Please design the holder for the lower end of a flexible cable conduit, above the tool of a pick and place unit.

It mounts on the tool face, whose middle is the datum. There it has a recess 43 mm wide and 3 mm deep, open at the top and starting 19.5 mm up, its lower corners rounded to 6 mm, with M4 threads at ±14 mm, 31 mm up. A tool plate lies flat over the recess to 46.5 mm height. A 12 mm wide notch for hoses opens behind it, from 28.5 mm to the face's top at 37.5 mm.

The conduit's fitting points straight down, 18 mm in front of the face and 100 to 125 mm up. It has an M20 thread 9.5 mm long and a locknut 6 mm high, 29 mm across flats. Cables and hoses need tying on the way down.

The conduit tugs with some 10 N at every stroke. 300 a year.

An angle of 3 mm sheet does the job: it lies in the recess, behind the tool plate. Powder adds about 0.08 mm a side and the sheet can be 0.2 mm over, so in a recess 3 mm deep it would stand up to 0.36 mm proud, and the tool plate would tilt on it. The tool face's designer is therefore asked to mill the recess 3.5 mm deep, and the bracket is drawn to lie on that floor. At its thickest it then stays 0.14 mm below the face, and the tool plate lies flat. S355 bends to a 3 mm inside radius without trouble and stands the constant tugging. It is laser cut, bent, drilled after bending because the fitting's hole lies near the bend, and powder coated black.

The upright is 42 mm wide and rises to 112.5 mm. Its two holes are countersunk for M4 heads. A shelf reaches 36 mm forward with a 20.5 mm hole. At 18 mm from the face the locknut's flat keeps 4 mm from the upright, clear of the bend. Its corners would come to 1.8 mm and catch in the bend, so the nut is held still, a flat towards the upright, and the fitting is turned from above. Shelf and nut take 9 mm, within the fitting's thread.

A 12 mm slot from the foot up to 53 mm keeps the hose notch open. Four slots, 30 × 4 mm, take cable ties. The conduit pulls at the fitting's top, 60 mm above the shelf. At the screws 10 N gives 1.4 Nm, under 80 MPa in the slotted foot, even beside the countersinks.

The model, in CadQuery:

```python
"""Conduit bracket. The origin lies 22.5 mm behind the middle of the tool face; -Y points forward, Z up."""

import cadquery as cq

CORNER_R = 3.2
FACE_Y = -22.5
OUTER_HOLE_X = 14
OUTER_HOLE_Z = 31
NOTCH_W = 12
BRACKET_W, BRACKET_T, BRACKET_BEND_R, BRACKET_FOOT, BRACKET_TOP, BRACKET_REACH, BRACKET_FOOT_R = 42, 3, 3, 20, 112.5, 36, 6
BRACKET_RECESS = 3.5  # depth in the tool face; the coated sheet can be 3.36 thick
BRACKET_Y = FACE_Y + BRACKET_RECESS - BRACKET_T  # the upright's front; its back lies on the recess's floor
ARCH_TOP, TIE_SLOT_X, TIE_SLOT_Z, TIE_SLOT_L, TIE_SLOT_W = 53, (-15, -7, 7, 15), 78.5, 30, 4
FITTING_Y = FACE_Y - 18
BRACKET_HOLE_D = 4.8
BRACKET_SINK_D = 8.96
FITTING_HOLE_D = 20.5

inner = BRACKET_TOP - BRACKET_T
back = BRACKET_Y + BRACKET_T
front = FACE_Y - BRACKET_REACH

bracket = (
    cq.Workplane("YZ")
    .polyline([
        (BRACKET_Y, BRACKET_FOOT),
        (back, BRACKET_FOOT),
        (back, BRACKET_TOP),
        (front, BRACKET_TOP),
        (front, inner),
        (BRACKET_Y, inner),
    ])
    .close()
    .extrude(BRACKET_W / 2, both=True)
)
bracket = bracket.edges(cq.selectors.NearestToPointSelector((0, BRACKET_Y, inner))).fillet(BRACKET_BEND_R)
bracket = bracket.edges(cq.selectors.NearestToPointSelector((0, back, BRACKET_TOP))).fillet(BRACKET_BEND_R + BRACKET_T)
bracket = bracket.edges("|Y").edges("<Z").fillet(BRACKET_FOOT_R)
bracket = bracket.edges("|Z").edges("<Y").fillet(CORNER_R)

bracket = (
    bracket.copyWorkplane(cq.Workplane("XZ", origin=(0, BRACKET_Y, 0)))
    .pushPoints([(0, BRACKET_FOOT)])
    .slot2D(2 * (ARCH_TOP - BRACKET_FOOT), NOTCH_W, 90)
    .cutBlind(-BRACKET_T)
    .pushPoints([(x, TIE_SLOT_Z) for x in TIE_SLOT_X])
    .slot2D(TIE_SLOT_L, TIE_SLOT_W, 90)
    .cutBlind(-BRACKET_T)
    .pushPoints([(OUTER_HOLE_X, OUTER_HOLE_Z), (-OUTER_HOLE_X, OUTER_HOLE_Z)])
    .cskHole(BRACKET_HOLE_D, BRACKET_SINK_D, 90)
)

result = (
    bracket.copyWorkplane(cq.Workplane("XY", origin=(0, 0, BRACKET_TOP)))
    .pushPoints([(0, FITTING_Y)])
    .hole(FITTING_HOLE_D, BRACKET_T)
)
```
